- Plain bearing for the rotor of a small pump head, one in each half of a clear polycarbonate housing: 4,000 a year.
- Datum: z = 0 is the face toward the rotor, +z outward.
- Journal: 12.65 mm, up to 600 rpm, either way.
- An acetal thrust washer, 20 mm outside and 13.3 mm bore, rubs on z = 0.
- Housing seat: 28 ±0.078 mm, straight from z 4.1 to 7.1, ending at a lip with a 25.5 mm opening. Six half-round keys stand in from the wall, on a 14.5 mm radius and up to 1.35 mm in radius. Inward of the seat, the housing's floor is at z 0.6.
- From outside, a second rotor's 11 mm end may be pushed into the bore.
- Radial load: allow 100 N.
- No relubrication; nothing may craze the polycarbonate.

With no relubrication, the bush carries its own oil: bronze is pressed, sintered, sized and filled with an oil that polycarbonate tolerates. Every step faces along the axis, so the part leaves the die in one stroke.

The bore is 12.7 mm, 0.05 over the journal. Its straight length of 8.4 mm gives 100 / (12.65 × 8.4) = 0.9 MPa, at 0.4 m/s. To get that length, an 18.5 mm nose runs 2.5 mm out through the lip's opening. The mouth has a 1.2 mm chamfer that guides a second rotor in.

A 20 mm hub matches the thrust washer and holds its running face 0.6 mm clear of the housing's floor. The flange is sized to 28.1 ±0.02 mm, so it is tight by 0.002 to 0.198 mm. The low end barely grips; therefore six notches of 1.5 mm radius take the housing's keys, which stop the bush from turning whatever the fit.

The part in build123d (millimetres):

```python
"""Shaft bush."""

from build123d import *

BUSH_D, BUSH_BORE, BUSH_L, BUSH_NOSE_D, BUSH_NOSE_L, BUSH_MOUTH = 28, 12.7, 7.1, 18.5, 2.5, 1.2
BUSH_HUB_D = 20
BUSH_HUB_L = 2.6
BUSH_GRIP = 0.1
NOTCH_R, NOTCH_DEPTH, NOTCHES = 1.5, 1, 6  # keys of the housing lie in the bush's notches
CHAMFER = 0.4


def turned(*outline):
    """A round body about Z, from its (radius, z) outline."""
    with BuildPart() as body:
        with BuildSketch(Plane.XZ):
            Polygon(*outline, align=None)
        revolve(axis=Axis.Z)
    return body.part


hub, flange, nose, bore, top = BUSH_HUB_D / 2, (BUSH_D + BUSH_GRIP) / 2, BUSH_NOSE_D / 2, BUSH_BORE / 2, BUSH_L + BUSH_NOSE_L
with BuildPart() as bush:
    add(turned((bore, 0), (hub, 0), (hub, BUSH_HUB_L), (flange, BUSH_HUB_L), (flange, BUSH_L), (nose, BUSH_L), (nose, top - CHAMFER), (nose - CHAMFER, top),
               (bore + BUSH_MOUTH, top), (bore, top - BUSH_MOUTH)))
    with PolarLocations(BUSH_D / 2 - NOTCH_DEPTH + NOTCH_R, NOTCHES):
        Hole(NOTCH_R)

result = bush.part
```
